Behind a small servo motor, the shaft's tail needs a bearing and the encoder needs a place to stand. Take the motor housing's rear face and the shaft's axis as zero, across and up: the housing has a 38.04 mm bore and M2.5 threads at (-8, -20.2) and (±18, 12.3). The 5 x 13 x 4 bearing starts 3 mm inside that face, and a wave washer, 0.8 mm high when fitted, pushes on it from behind with 16 N. A board is screwed on 6 mm behind the face with M2 at (-9.5, 14.5) and (15, 3), a plastic cap 21.5 mm behind it with M2.5 at (±16.5, -5), and the motor's socket, 8 x 7.5 mm, comes through at (6, -14.25). Yearly need: 6,000.

The bearing load is small; what counts is that the seat is true to the motor's bore and that four posts stand in the right places. A die casting in A380 gives the posts for nothing. Spigot, seating face and bearing seat are then finished in one set-up, so the bearing follows the housing's bore.

The flange is 41 mm across and 2 mm thick, with three ears for the screws. The spigot is 38 mm, 2.5 mm long and hollow. The seat is 4.8 mm deep, exactly bearing plus squeezed washer, and a lip with a 9 mm hole backs the washer and lets the shaft through.

Two posts 19.3 mm long carry the cap's screws, so a knock on the cap goes into metal and not into the board. They end 0.2 mm short of the cap, so that its screws pull it tight. Two short ones, 4 mm, carry the board. A notch open at the bottom lets the motor's socket pass as the holder slides on.

CAD program (FreeCAD, mm):

```python
"""Bearing holder.

x runs along the shaft, from the rear toward the motor, y across and z up. The housing's rear face is at x = -42, the shaft's axis at y = 0, z = 25."""

import math
import FreeCAD as App
import Part
from FreeCAD import Vector

AXIS_Z = 25  # height of the shaft's axis
PITCH = {2: 0.4, 2.5: 0.45, 3: 0.5, 4: 0.7}
CLEAR = {2: 2.2, 2.5: 2.7, 3: 3.4}
REAR = (5, 13, 4)
STATOR_D = 38
REAR_X = -39
MOTOR_SOCKET = (-46.8, 6, 10.75)
MOTOR_SOCKET_SIZE = (4.4, 8, 7.5)
STOCK = 0.4  # left on faces that are machined
NOSE_DRAFT = 1.2
PIN_DRAFT = 2.8
HOUSING_L = 42
HOLDER_D, HOLDER_T, SPIGOT_L, SPIGOT_BORE, HOLDER_HUB_D, HOLDER_LIP_D, HOLDER_LIP_T = 41, 2, 2.5, 33.4, 18, 9, 1.5
HOLDER_SCREWS = ((-8, 4.8), (-18, 37.3), (18, 37.3))
HOLDER_EAR_D = 5
CAP_POSTS, CAP_POST_D, POST_SCREW_DEPTH = ((-16.5, 20), (16.5, 20)), 6.2, 5.5  # M2.5
BOARD_POSTS, BOARD_POST_D, BOARD_SCREW_DEPTH = ((-9.5, 39.5), (15, 28)), 4.6, 4.1  # M2
WAVE_H = 0.8
BOARD_X = -48
HOLDER_BACK_X = -HOUSING_L - HOLDER_T
WAVE_X = REAR_X - REAR[2] - WAVE_H
REAR_END_X = -67
WELL_DEPTH = 2
WELL_FLOOR = 1.5
REAR_NIP = 0.2  # the posts end short, so that the screws draw the cap's rim onto the housing
WELL_SEAT_X = REAR_END_X + WELL_DEPTH + WELL_FLOOR
POST_TOP_X = WELL_SEAT_X + REAR_NIP


def tan(degrees):
    return math.tan(math.radians(degrees))


def facing(way, x, spots=((0, AXIS_Z),)):
    """Places on the cross-section at x, with their direction pointing to the front (1) or the rear (-1)."""
    return [(Vector(x, y, z), Vector(way, 0, 0)) for y, z in spots]


def core_depth(size, depth):
    """How deep the tap drill goes under a thread of that depth."""
    return depth + 1.6 * PITCH[size]


def bore(places, d, depth):
    return [Part.makeCylinder(d / 2, depth, p, way * -1) for p, way in places]


def tapped(places, size, depth):
    return bore(places, size, depth) + bore(places, size - PITCH[size], core_depth(size, depth))


def lead_in(places, d, width=0.3):
    return [Part.makeCone(d / 2 + width, d / 2, width, p, way * -1) for p, way in places]


def boss(places, d, height, draft):
    """A round boss, or a cored hole, that narrows along its direction."""
    return [Part.makeCone(d / 2, d / 2 - height * tan(draft), height, p, way) for p, way in places]


def holder_casting():
    """The rear bearing holder as it leaves the die, which parts at the flange's seating face."""
    face, hub_back = -HOUSING_L + STOCK, WAVE_X - HOLDER_LIP_T
    socket_y, socket_z = MOTOR_SOCKET[1:]

    flange = boss(facing(-1, face), HOLDER_D, HOLDER_T + STOCK, PIN_DRAFT)[0]
    casting = flange.multiFuse(
        boss(facing(-1, face, HOLDER_SCREWS), HOLDER_EAR_D, HOLDER_T + STOCK, PIN_DRAFT)
        + boss(facing(1, face), STATOR_D + 2 * STOCK, SPIGOT_L - STOCK, PIN_DRAFT)
    ).removeSplitter()
    casting = casting.cut(boss(facing(-1, SPIGOT_L - HOUSING_L), SPIGOT_BORE, SPIGOT_L - STOCK, 6)[0])
    casting = casting.multiFuse(
        boss(facing(1, face), HOLDER_HUB_D, REAR_X - face, PIN_DRAFT)
        + boss(facing(-1, HOLDER_BACK_X), HOLDER_HUB_D, HOLDER_BACK_X - hub_back, 30)
        + boss(facing(-1, HOLDER_BACK_X, CAP_POSTS), CAP_POST_D, HOLDER_BACK_X - POST_TOP_X, NOSE_DRAFT)
        + boss(facing(-1, HOLDER_BACK_X, BOARD_POSTS), BOARD_POST_D, HOLDER_BACK_X - BOARD_X, PIN_DRAFT)
    ).removeSplitter()
    casting = casting.cut(boss(facing(-1, REAR_X), REAR[1] - STOCK, REAR_X - WAVE_X - STOCK, 4)[0])
    casting = casting.cut(boss(facing(-1, WAVE_X + STOCK), HOLDER_LIP_D, HOLDER_LIP_T + STOCK, 6)[0])

    # the motor's socket stands through the notch
    width, height = MOTOR_SOCKET_SIZE[1] + 1, HOLDER_D / 2
    top = socket_z + MOTOR_SOCKET_SIZE[2] / 2 + 0.4
    notch = Part.makeBox(2 * SPIGOT_L, width, height, Vector(face - SPIGOT_L, socket_y - width / 2, top - height))
    notch = notch.makeFillet(1, [e for e in notch.Edges if abs(e.Length - 2 * SPIGOT_L) < 1e-6])
    return casting.cut(notch)


holder = holder_casting()

# seating face and spigot
seat = Vector(-HOUSING_L, 0, AXIS_Z)
ring = Part.makeCylinder(HOLDER_D, SPIGOT_L, seat, Vector(1, 0, 0))
ring = ring.cut(Part.makeCylinder(STATOR_D / 2, SPIGOT_L, seat, Vector(1, 0, 0)))
holder = holder.cut(ring)

for tool in (
    bore(facing(1, REAR_X), REAR[1], REAR_X - WAVE_X)
    + lead_in(facing(1, REAR_X), REAR[1])
    + bore(facing(1, -HOUSING_L, HOLDER_SCREWS), CLEAR[2.5], HOLDER_T)
    + tapped(facing(-1, POST_TOP_X, CAP_POSTS), 2.5, POST_SCREW_DEPTH)
    + tapped(facing(-1, BOARD_X, BOARD_POSTS), 2, BOARD_SCREW_DEPTH)
):
    holder = holder.cut(tool)

result = holder.removeSplitter()
Part.show(result)
```
